- Holds one motor on a drone's boom. A second piece of the same shape faces it from below with another motor.
- Datum: where the motor's axis crosses the boom's axis; y runs toward the boom's end, z toward the motor.
- Boom: octagonal laminate tube, 26 mm across flats, 6 mm corners, 1.5 mm wall, ending at y 21.2. Its top and bottom flats each have a 7.2 mm hole at y -18 for locating. Wires fill the inside.
- Motor: foot 26 mm across on z 20, with four M3 threads 4.5 mm deep on a 19 mm circle. Its three leads leave toward +y.
- Light cover: a band 8 mm high, centred on z 0, lies between the two pieces from y 14.8 outward. It has holes at x ±16, y 18.
- Load: 27 N of thrust and 0.55 N m of torque, with vibration.
- Outdoors. 800 a year.

Two facing halves squeeze the boom with M3 screws at x ±16, y ±18; the outer pair also passes through the light cover. I mill each half from 6061-T6.

Each half touches only the boom's two slopes, in a vee, so the flats are not crushed and the pod centres itself. At about 420 N a screw, each slope takes 1,190 N over two walls 6.4 mm thick, roughly 13 MPa. At the inner end 1 mm stays open between the halves, so the screws pull on the tube and not on each other.

A key on the inner wall, 2.4 x 6.4 mm, stands in the boom's hole. It reaches 1.3 mm into the 1.5 mm wall and so never meets the wires. It sets the pod's place and stops it creeping.

The motor sits on a 2.5 mm floor. Below that the middle is hollow, and triangular windows in the end walls leave struts of 2.2 mm behind the vee.

CAD program (CadQuery, mm):

```python
"""Motor clamp."""

import math
import cadquery as cq

BOLT_HOLE = 3.2
TUBE = 26
TUBE_CORNER = 6
SEAT_PLAY = 0.1  # across the flats only; the vee bears on the slopes without play
SEAT = TUBE + SEAT_PLAY
CLAMP_H, CLAMP_T, CLAMP_GAP, CLAMP_WAIST = 20, 2.5, 0.5, 13.5
CLAMP_SCREW, CLAMP_BOSS = (16, 18), 3.2
CLAMP_X, CLAMP_Y = CLAMP_SCREW[0] + CLAMP_BOSS, CLAMP_SCREW[1] + CLAMP_BOSS
CRADLE_Y = CLAMP_SCREW[1] - CLAMP_BOSS
CLAMP_TAPER, CLAMP_EYE, STRUT = 0.7, 10, 2.2
KEY_W = 2.4
KEY_Z = 11.7
BAND_H = 8
BAND_PLAY = 0.2
MOTOR_CIRCLE = 19
LOW = (True, True, False)


def cos(angle):
    return math.cos(math.radians(angle))


def both_sides(points):
    return [(s * x, *rest) for x, *rest in points for s in (1, -1)]


def both_ends(points):
    return [(x, s * y) for x, y in points for s in (1, -1)]


def mirrored(half):
    """A closed outline from its +x half."""
    return [*half, *[(-x, *rest) for x, *rest in reversed(half) if x]]


def outline(corners):
    """A face from corners (x, y) or (x, y, radius)."""
    points = [c[:2] for c in corners]
    face = cq.Sketch().polygon([*points, points[0]])
    for x, y, radius in (c for c in corners if len(c) > 2):
        face = face.reset().vertices(cq.selectors.NearestToPointSelector((x, y, 0))).fillet(radius)
    return face.reset()


def square(pitch):
    return [(x * pitch / 2, y * pitch / 2) for x in (1, -1) for y in (1, -1)]


CLAMP_SCREWS = both_sides(both_ends([CLAMP_SCREW]))
MOTOR_SCREWS = square(MOTOR_CIRCLE * cos(45))


def clamp_plan():
    side = [(CLAMP_X, -CLAMP_Y, CLAMP_BOSS), (CLAMP_X, -CRADLE_Y, 3), (CLAMP_WAIST, -8, 8), (CLAMP_WAIST, 8, 8), (CLAMP_X, CRADLE_Y, 3), (CLAMP_X, CLAMP_Y, CLAMP_BOSS)]
    wire_notch = [(6.5, CLAMP_Y, 1), (4, CLAMP_Y - 1.8, 3.2)]
    return outline(mirrored(side + wire_notch))


def clamp_seat(keyed=False):
    """The vee that bears on the tube's two upper slopes; its key enters the tube's wall, and keeps the pod in its place along the boom."""
    side, slope, crown = SEAT / 2, TUBE - TUBE_CORNER, CLAMP_H - CLAMP_T - 0.5
    top = [(KEY_W / 2, slope - KEY_W / 2, 1.05), (KEY_W / 2, KEY_Z, 0.8)] if keyed else [(slope - crown, crown, 3.2)]
    return outline(mirrored([(side, -3), (side, slope - side, 1.1), *top]))


def clamp_windows():
    top, side, slope = CLAMP_H - CLAMP_T, SEAT / 2 - 0.05, TUBE - TUBE_CORNER + STRUT * math.sqrt(2)
    return [[(s * (slope - top), top, 1.05), (s * side, top, 1.05), (s * side, slope - side, 1.05)] for s in (1, -1)]


def clamp_tapers():
    return [[(s * (CLAMP_X + CLAMP_TAPER), 19), (s * (CLAMP_X - CLAMP_TAPER), 6), (s * (CLAMP_X - CLAMP_TAPER), -1), (s * (CLAMP_X + 3), -1), (s * (CLAMP_X + 3), 19)] for s in (1, -1)]


clamp = (
    cq.Workplane("XY", origin=(0, 0, CLAMP_GAP))
    .placeSketch(clamp_plan())
    .extrude(CLAMP_H - CLAMP_GAP)
    .cut(cq.Workplane("XY").box(3 * CLAMP_X, 2 * CRADLE_Y, CLAMP_H - CLAMP_T, centered=LOW))
)

# room for the light cover's band
clamp = clamp.cut(
    cq.Workplane("XY", origin=(0, CLAMP_SCREW[1], 0))
    .box(3 * CLAMP_X, 4 * CLAMP_BOSS, BAND_H / 2 + BAND_PLAY, centered=LOW)
)

clamp = clamp.cut(cq.Workplane("XZ").placeSketch(clamp_seat()).extrude(-CLAMP_Y))
clamp = clamp.cut(cq.Workplane("XZ").placeSketch(clamp_seat(keyed=True)).extrude(CLAMP_Y))
for corners in clamp_windows() + clamp_tapers():
    clamp = clamp.cut(cq.Workplane("XZ").placeSketch(outline(corners)).extrude(CLAMP_Y, both=True))

clamp = (
    clamp.faces(">Z")
    .workplane(origin=(0, 0, 0))
    .pushPoints(CLAMP_SCREWS + MOTOR_SCREWS)
    .hole(BOLT_HOLE)
    .pushPoints([(0, 0)])
    .hole(CLAMP_EYE)
)

result = clamp
```
